- Carries the rotor of a stepper motor and drives a pulley or coupling. Positions run from its rear end.
- Bearings with a 10 mm bore sit at 0 to 8 mm and 87 to 95 mm, pressed on. Loose spacers fill 8 to 10.5 mm and 82.5 to 87 mm.
- Toothed iron cores, hole 10.95 mm, and magnet rings, hole 11.4 mm, fill 10.5 to 82.5 mm. The cores must not slip at 3 N·m. The magnets work along the axis, and no flux may bypass the cores through the shaft.
- The motor's mounting face is at 96.5 mm, its pilot ends at 98.1 mm, and the hole there is 10 mm.
- Hubs: 8 mm bore, shaft 0 to 0.013 mm under, tip at 130.5 mm, two flats at 90°, 7.5 mm over each.
- Load: 75 N sideways at 116.5 mm, 15 N inward, 1,500 rpm. The rotor gap is 0.07 mm and the rotor is ground on this shaft.
- 20,000 a year.

Flux must not pass through the shaft, which rules out ordinary carbon steel. Stainless 303 is practically non-magnetic and turns well from bar.

Diameters step down from the middle, so everything goes on from the ends: 11 mm under the cores, 10.004 mm at the bearings, 7.994 mm at the output. The 11 mm seat also keeps the side load from bowing the rotor into its gap. A bare 11 mm bar bends about 0.007 mm between the bearings; 8 mm would bend 0.024 mm.

The seat gets a straight knurl with crests of 11.1 to 11.3 mm. They cut into the cores and still pass through the magnets.

Journals and output are ground between 60° centres, which later serve for grinding the rotor. Undercuts 1.1 mm wide and 0.15 mm deep let the wheel run out at each shoulder.

The flats are milled 32 mm long, so they start just outside the pilot. Taking only the 7.0 mm round core there, bending and 3 N·m together stay below 90 MPa.

The part in CadQuery (millimetres):

```python
"""Shaft."""

import math
import cadquery as cq

LENGTH = 100  # rear face to mounting face
LEAD_IN = 0.3
SHEET = 0.5
CORE_SHEETS = 22
CORE = CORE_SHEETS * SHEET
SEGMENTS = 3
MAGNET_T = 2
SEGMENT = 2 * CORE + MAGNET_T
ROTOR = SEGMENTS * SEGMENT
ROTOR_Z = (LENGTH - ROTOR) / 2
BEARING_W = 8
REAR_SPACER = 2.5
FRONT_SPACER = 4.5
REAR_BEARING_Z = ROTOR_Z - REAR_SPACER - BEARING_W
SHAFT_D = 7.994  # the middle of 8, from 0 to 0.013 under
SHAFT_OUT = 34  # beyond the mounting face
SHAFT_L = LENGTH + SHAFT_OUT - REAR_BEARING_Z
SHAFT_END = 0.4
FLAT_OVER = 7.5  # each flat to the opposite side
FLAT_L = 32
JOURNAL_D = 10.004  # the middle of k5 in bearing 6000
CORE_SEAT_D = 11  # as turned; its straight knurl raises crests of 11.1 to 11.3
CORE_SEAT_FROM = ROTOR_Z - REAR_BEARING_Z
CORE_SEAT_TO = CORE_SEAT_FROM + ROTOR
JOURNAL_TO = CORE_SEAT_TO + FRONT_SPACER + BEARING_W + LEAD_IN
UNDERCUT_W = 1.1  # run-out for the grinding wheel
UNDERCUT_DEPTH = 0.15
CENTRE_D = 2.5  # 60 degree centres, for grinding the rotor


def tan(angle):
    return math.tan(math.radians(angle))


out, journal, seat, centre = SHAFT_D / 2, JOURNAL_D / 2, CORE_SEAT_D / 2, CENTRE_D / 2
profile = [
    (0, centre / tan(30)), (centre, 0), (journal - LEAD_IN, 0), (journal, LEAD_IN),
    (journal, CORE_SEAT_FROM - UNDERCUT_W), (journal - UNDERCUT_DEPTH, CORE_SEAT_FROM - UNDERCUT_W),
    (journal - UNDERCUT_DEPTH, CORE_SEAT_FROM),
    (seat - LEAD_IN, CORE_SEAT_FROM), (seat, CORE_SEAT_FROM + LEAD_IN),
    (seat, CORE_SEAT_TO - LEAD_IN), (seat - LEAD_IN, CORE_SEAT_TO),
    (journal - UNDERCUT_DEPTH, CORE_SEAT_TO), (journal - UNDERCUT_DEPTH, CORE_SEAT_TO + UNDERCUT_W),
    (journal, CORE_SEAT_TO + UNDERCUT_W),
    (journal, JOURNAL_TO - LEAD_IN), (journal - LEAD_IN, JOURNAL_TO),
    (out - UNDERCUT_DEPTH, JOURNAL_TO), (out - UNDERCUT_DEPTH, JOURNAL_TO + UNDERCUT_W),
    (out, JOURNAL_TO + UNDERCUT_W),
    (out, SHAFT_L - SHAFT_END), (out - SHAFT_END, SHAFT_L), (centre, SHAFT_L), (0, SHAFT_L - centre / tan(30)),
]
shaft = cq.Workplane("XZ").polyline(profile).close().revolve(360, (0, 0), (0, 1))

# two flats at 90 degrees
flats = (
    cq.Workplane("XY", origin=(0, 0, SHAFT_L - FLAT_L))
    .pushPoints([(FLAT_OVER, 0), (0, FLAT_OVER)])
    .box(SHAFT_D, SHAFT_D, FLAT_L, centered=(True, True, False))
)

result = shaft.cut(flats)
```
